In a two-stage air ejector, this part catches the jet of the first stage and drives the second with it. Lengths count from the housing's inlet end. The 1 mm jet leaves a tip at 6.5 mm; the flat face behind that tip is at 3.8 mm and reaches out to a 3.5 mm radius. Air enters from the sides between 4.1 and 7.1 mm. The housing's bore steps from 7.4 down to 7.0 mm at 9.1, and a mixing funnel 5 mm wide starts at 17.1. A silicone flap sleeve fits on this part just past the step: its ring is 1.8 mm long with a 5 mm bore, 4.4 across two flats, and its flaps run on to 16.5 mm and must be free to curl inward and unable to turn. A 7.2 mm bead round the ring's first millimetre seals in the bore, and from 13.1 mm on two flats in the bore, 5.5 mm apart, stop the flaps turning in the housing. Up to 80 kPa pushes the part back towards the jet. We need 3,000 a year.

A flange of 7.3 mm rests on the housing's step and divides the stages. The pressure would push it off again: 38 mm² at 80 kPa give 3 N. So three 1.2 mm legs reach back to the flat face behind the jet, with 0.25 mm of play, and air from the sides passes between them. The flange can leave the step by that play, so the seal is the sleeve's bead, squeezed from 1.1 to 0.9 mm between hub and bore.

The passage narrows from 2.8 to 1.8 mm, about three times the jet's area, and widens to 2.3 mm at the exit. That shape lets two core pins meet at the throat, so it can be moulded. Acetal flows into the thin legs and keeps its size.

Past the flange a 5.2 mm hub stretches the sleeve's ring, and two flats 4.6 mm apart stop it turning on the hub. This part is round and could turn in the housing, but the flats in the bore hold the flaps, and so both. The nose beyond is only 4.0 to 3.8 mm thick, which leaves the flaps at least 0.5 mm to curl into. It ends at 16.5 mm, 0.6 mm before the funnel.

The part in build123d (millimetres):

```python
"""Second nozzle. z runs the way the jet blows, from the flange's upstream face, 7.5 from the housing's inlet end."""

from math import radians, tan
from build123d import *

DRAFT = 1
SEAT_L = 9.1
NOZZLE_PLUG = 3.8
STAGE_D, STAGE_FLANGE, STAGE_HUB, STAGE_L, HUB_D, STAGE_TIP_D = 7.3, 1.6, 1.8, 9, 5.2, 3.8
STAGE_MOUTH, STAGE_ENTRY, STAGE_THROAT, STAGE_EXIT = 2.8, 1, 1.8, 2.3
LEG_D, LEG_R, LEG_L = 1.2, 2.95, SEAT_L - STAGE_FLANGE - NOZZLE_PLUG - 0.25
HUB_FLAT = 0.3
UP = (Align.CENTER, Align.CENTER, Align.MIN)
DOWN = (Align.CENTER, Align.CENTER, Align.MAX)


def lean(height, angle=DRAFT):
    """How far a drafted wall moves in over its height."""
    return height * tan(radians(angle))


def turned(*profile):
    """A solid of revolution about z, from its (radius, z) corners."""
    with BuildPart() as body:
        with BuildSketch(Plane.XZ):
            with BuildLine():
                Polyline(*profile, close=True)
            make_face()
        revolve(axis=Axis.Z)
    return body.part


flange, hub, tip, step = STAGE_D / 2, HUB_D / 2, STAGE_TIP_D / 2, STAGE_FLANGE + STAGE_HUB
with BuildPart() as nozzle:
    add(turned((STAGE_MOUTH / 2, 0), (flange, 0), (flange, STAGE_FLANGE), (hub, STAGE_FLANGE), (hub, step - 0.3), (hub - 0.3, step),
               (tip + lean(STAGE_L - step), step), (tip, STAGE_L), (STAGE_EXIT / 2, STAGE_L), (STAGE_THROAT / 2, step), (STAGE_THROAT / 2, STAGE_ENTRY)))
    with Locations((0, 0, STAGE_FLANGE)), GridLocations(1, HUB_D - 2 * HUB_FLAT + 2, 1, 2):
        Box(HUB_D, 2, STAGE_HUB, align=UP, mode=Mode.SUBTRACT)
    # Three legs end 0.25 short of the flat face behind the jet, and so keep the flange from leaving its step by more
    with PolarLocations(LEG_R, 3, 30):
        Cone(LEG_D / 2 - lean(LEG_L), LEG_D / 2, LEG_L, align=DOWN)

result = nozzle.part
```
